Behind a floor scrubber's brushes, two curved blades gather the water, and a 38 mm hose sucks it up between them. This is the front blade, which the water must pass.
- It lies against a steel wall whose front face is bowed to 1,950 mm radius, ends forward. Heights are measured down from the top plate's underside.
- The wall's lower edge is at 41 mm and the floor at 66 mm; the blade should be bent by 5 mm of overlap.
- Six M6 screws at 20 mm, through a strap in front, at 3, 9 and 15° each side of the middle.
- It meets the rear blade 612 mm to each side.
- The brushes wet a strip 1,000 mm wide.
- Changed often, by hand; 400 a year besides spares.

Water has to come in under this blade, yet it must still hold the vacuum, so it gets small notches in its lower edge. There are twelve, 8 mm wide and 8 mm high, about 92 mm apart along the bow. They end 500 mm from the middle, just where the wet strip ends; beyond that the edge is whole and seals against the rear blade. Together they open at most 768 mm², less than the hose's 1,134 mm², so the air moves fastest at the floor.

The blade is cut flat by a steel-rule die from 4 mm natural rubber and takes its bow from the wall. It is 71 mm high: 66 mm to the floor and 5 mm of overlap. 30 mm hang free below the wall to bend. Round the bow it measures 1,244 mm, which brings the tips to 612 mm. Six 6.6 mm holes clear the screws.

The model, in build123d:

```python
"""Front blade. Notched, to let the water in.

z runs up from the floor with the squeegee lifted: the top plate's underside is at z = 129, and the floor comes to z = 63 when the squeegee is down. x runs forward; the wall's front face crosses the middle at x = 24.
"""

import math
from build123d import *

LOW, HIGH = ((Align.CENTER, Align.CENTER, a) for a in (Align.MIN, Align.MAX))
CUT = Mode.SUBTRACT
UP, DOWN, AHEAD, BACK, LEFT, RIGHT = (Vector(way) for way in ((0, 0, 1), (0, 0, -1), (1, 0, 0), (-1, 0, 0), (0, 1, 0), (0, -1, 0)))
sind, cosd, tand = ((lambda angle, f=f: f(math.radians(angle))) for f in (math.sin, math.cos, math.tan))
CLEAR = {3: 3.4, 4: 4.5, 5: 5.5, 6: 6.6, 8: 9, 10: 11, 12: 13.5}
BAR_R = 1336
BAR_GAP = 36
BAR_WALL = 6
BAR_Z = (88, 129)
FRONT_R, BLADE_T, BLADE_Z = 1950, 4, 58  # the front wall is the flatter bow, so that the blades run together at their tips; it stands lifted
WALL_ANGLE, STRAP_ANGLE, BLADE_ANGLE = ({"front": front, "rear": rear} for front, rear in ((15.8, 25), (17.5, 25.5), (18.3, 26.8)))  # to each side, on its own bow
STRAP_Z = (94, 124)
BLADE_SCREWS = {"front": range(-15, 16, 6), "rear": range(-22, 23, 11)}
NOTCHES, NOTCH_PITCH = 12, 2.7


def outline(points, plane=Plane.XY, grow=0):
    """A face through (u, v) or (u, v, corner radius), grown all round by so much."""
    spots, edges = [Vector(p[0], p[1]) for p in points], []
    turn = math.copysign(1, sum(a.cross(b).Z for a, b in zip(spots, spots[1:] + spots[:1])))
    for k, here in enumerate(spots):
        come, go = (here - spots[k - 1]).normalized(), (spots[(k + 1) % len(spots)] - here).normalized()
        out = [Vector(way.Y, -way.X) * turn for way in (come, go)]
        corner = here + (out[0] + out[1]) * (grow / (1 + out[0].dot(out[1])))
        radius = points[k][2] + grow * math.copysign(1, come.cross(go).Z * turn) if len(points[k]) > 2 and points[k][2] else 0
        back = radius * math.tan(math.radians(come.get_angle(go)) / 2)
        edges.append((corner - come * back, come, corner + go * back))
    path = []
    for (start, way, end), (following, _, _) in zip(edges, edges[1:] + edges[:1]):
        path += [Edge.make_tangent_arc(start, way, end)] if (end - start).length > 1e-6 else []
        path += [Edge.make_line(end, following)] if (following - end).length > 1e-6 else []
    face = Face(Wire(path))
    return plane * (face if face.normal_at().Z > 0 else -face)


def facing(at, way, x_way=None):
    """A place whose z points that way."""
    return Plane(at, x_dir=x_way, z_dir=way).location


def peg(d, length, *places, mode=Mode.ADD):
    """A cylinder along z from each place."""
    with Locations(*places or [Location()]):
        Cylinder(d / 2, length, align=LOW, mode=mode)


def polar(radius, angle, z=0):
    return Vector(radius * cosd(angle), radius * sind(angle), z)


BAR_FRONT, BAR_REAR = BAR_R - BAR_GAP / 2 - BAR_WALL, BAR_R + BAR_GAP / 2 + BAR_WALL
BOWS = {"front": (BAR_R - BAR_FRONT + FRONT_R, FRONT_R), "rear": (BAR_R, BAR_REAR)}  # x of the centre and radius of each wall's outer face


def on_bar(wall, out, angle, z=sum(STRAP_Z) / 2):
    """A place so far behind the front or rear wall's outer face, with its z pointing back."""
    centre, radius = BOWS[wall]
    return facing(AHEAD * centre + polar(radius + out, 180 - angle, z), polar(1, 180 - angle), polar(1, 270 - angle))


def bow(wall, out, thickness, angle, z, mode=Mode.ADD):
    centre, inner = BOWS[wall][0], BOWS[wall][1] + out
    revolve(Pos(centre, 0) * Rot(0, 0, 180 - angle) * outline([(inner, z[0]), (inner + thickness, z[0]), (inner + thickness, z[1]), (inner, z[1])], Plane.XZ), Axis((centre, 0, 0), UP), 2 * angle, mode=mode)


wall = "front"
out = -BLADE_T
thickness = BLADE_T
angles = BLADE_ANGLE
z = (BLADE_Z, BAR_Z[1])
hole = CLEAR[6]
notches = NOTCHES

with BuildPart() as layer:
    bow(wall, out, thickness, angles[wall], z)
    peg(hole, 12, *(on_bar(wall, out - 3, at) for at in BLADE_SCREWS[wall]), mode=CUT)
    for k in range(notches):
        with Locations(on_bar(wall, out, (k - (notches - 1) / 2) * NOTCH_PITCH, z[0])):
            Box(8, 16, 20, mode=CUT)

result = layer.part
```
